A soft bellows along each finger of a therapy glove is fed with air at its root. This part holds that root on the glove and makes the joint airtight.

Datum: the bellows' axis, at the middle of the foot below; "ahead" is toward the fingertip. The bellows' neck is 9 mm outside with a 0.5 mm soft wall, and starts 1 mm ahead. Its first soft fold rises from 3.1 mm at the neck to 3.5 mm at its 17 mm rim, and may be touched lightly. A stiff nipple is pressed in from behind: flange 12 × 1 mm at 0 to 1 mm, spigot 8.35 mm. The wall should end up 0.3 mm thick between spigot and this part, where it will press outward with an estimated 6 MPa.

The foot's top is 8.8 mm below the axis and 16 mm wide, but 12 mm between two side notches 4.8 mm long. In these, ledges 0.9 mm deep face down at 10.2 mm. The foot stands on the glove's cloth, at 12 mm. Fitting is by hand, from above.

The bellows pushes with up to 10.6 N and pulls with up to an estimated 14 N along its axis. 100,000 a year.

Two demands conflict: the seal needs a ring that can't open, and the fixing needs legs that can. The part therefore has both, joined only higher up.

The ring is closed and 2.1 mm long. Its 8.95 mm bore leaves 0.3 mm round the spigot and grips the dry neck lightly until the nipple goes in. Where it stands free it is 1.5 mm thick, so 6 MPa gives a mean hoop stress of about 18 MPa, which acetal bears.

From 3.2 mm below the axis the legs are free of the ring. That gives each about 7 mm to spring over. Passing the foot's edge bends a leg by 0.8 mm and strains it by about 2.9%. The legs are 4.6 mm wide in the 4.8 mm notches, so the notch ends take push and pull.

Behind the ring, a 12.2 mm hood clears the nipple's flange. All of this draws along the axis, so the acetal moulding needs no side slides.

CAD program (FreeCAD, mm):

```python
"""Base socket."""

import math

import FreeCAD as App
import Part
from FreeCAD import Vector

DRAFT = 1
AXIS_H = 12  # the bellows' axis above the cloth
WAIST_D = 9
COLLAR_PLAY = 0.1
NIPPLE_D = 12
NIPPLE_FLANGE = 1
NECK_TIGHT = 0.05
NECK_SEAT = WAIST_D - NECK_TIGHT  # a closed ring in the base socket, against which the spigot squeezes the neck's wall all round
SOCKET_LEG_Z = -3.2  # below this the socket's legs are free of the ring, so that they can spring
CLIP_W = 6.4
CLIP_NECK = 14.6
KEYHOLE_WALLS = (NIPPLE_FLANGE + COLLAR_PLAY, CLIP_W / 2)  # their faces, from the middle of the foot
KEYHOLE_EDGE = 0.35  # the edge bevels the seat
END_D, END_L = 17, 4.6  # the base socket; its length beyond the middle of the foot
LEG_T, LEG_W, LEG_CATCH, LEG_PLAY, LEDGE_H, SADDLE_W = 1.1, 4.6, 0.9, 0.1, 1.8, 12
FOOT_H = 3.2

Y = Vector(0, 1, 0)

d = END_D
back = END_L
ahead = CLIP_W / 2

x, ledge = SADDLE_W / 2 + LEG_PLAY, LEDGE_H - AXIS_H - LEG_PLAY
(rear, front), r = KEYHOLE_WALLS, NECK_SEAT / 2

# a round body with a neck down to the foot, both drafted away from the middle
w, h = CLIP_NECK / 2, AXIS_H - FOOT_H
slope = math.tan(math.radians(DRAFT))
t = back * slope
rear_parts = [
    Part.makeCone(d / 2, d / 2 - t, back, Vector(0, 0, 0), -Y),
    Part.makeWedge(-w + t, -back, -h + t, -h, -w, w - t, 0, 0, 0, w),
]
rear_parts = [
    p.makeChamfer(0.6, [e for e in p.Edges if e.BoundBox.YMax < -back + 0.01])
    for p in rear_parts
]
t = ahead * slope
front_parts = [
    Part.makeCone(d / 2, d / 2 - t, ahead, Vector(0, 0, 0), Y),
    Part.makeWedge(-w, 0, -h, -h + t, -w + t, w, ahead, 0, 0, w - t),
]
clip = rear_parts[0].multiFuse(rear_parts[1:] + front_parts).removeSplitter()

# the opening behind the keyhole wall
arch = Part.Arc(Vector(x, -back, 0), Vector(0, -back, x), Vector(-x, -back, 0)).toShape()
sides = Part.makePolygon([
    Vector(-x, -back, 0),
    Vector(-x, -back, -AXIS_H),
    Vector(x, -back, -AXIS_H),
    Vector(x, -back, 0),
])
opening = Part.Face(Part.Wire([arch] + sides.Edges)).extrude(Vector(0, rear + back, 0))
clip = clip.cut(opening)

# the opening in it: a slot round the ring, and the neck's seat
slot = Part.makeBox(2 * x, front - rear, AXIS_H, Vector(-x, rear, SOCKET_LEG_Z - AXIS_H))
slot = slot.cut(Part.makeCylinder(NIPPLE_D / 2, 2 * front, Vector(0, 0, 0), Y))
top_edges = [
    e for e in slot.Edges
    if e.BoundBox.ZMin > SOCKET_LEG_Z - 0.01 and e.BoundBox.YLength > 1
]
slot = slot.makeFillet(0.5, top_edges)
clip = clip.cut(slot)
clip = clip.cut(Part.makeCylinder(r, front - rear, Vector(0, rear, 0), Y))

# no sharp edge of the seat meets a fold
bevel = Part.makeCone(
    r - KEYHOLE_EDGE, r + KEYHOLE_EDGE, 2 * KEYHOLE_EDGE,
    Vector(0, front - 2 * KEYHOLE_EDGE, 0), Y,
)
clip = clip.cut(bevel)

# two legs straddle the foot's saddle and hook under it, so that a push from the side drives the lifted barb further in
profile = [
    (x, ledge + 2),
    (x, ledge),
    (x - LEG_CATCH, ledge),
    (x - LEG_CATCH, ledge - 0.3),
    (x + 0.1, ledge - 1.6),
    (x + LEG_T, ledge - 1.6),
    (x + LEG_T, ledge + 2),
]
points = [Vector(u, -LEG_W / 2, v) for u, v in profile]
leg = Part.Face(Part.makePolygon(points + points[:1])).extrude(Vector(0, LEG_W, 0))
legs = [leg, leg.mirror(Vector(0, 0, 0), Vector(1, 0, 0))]

result = clip.multiFuse(legs).removeSplitter()
Part.show(result)
```
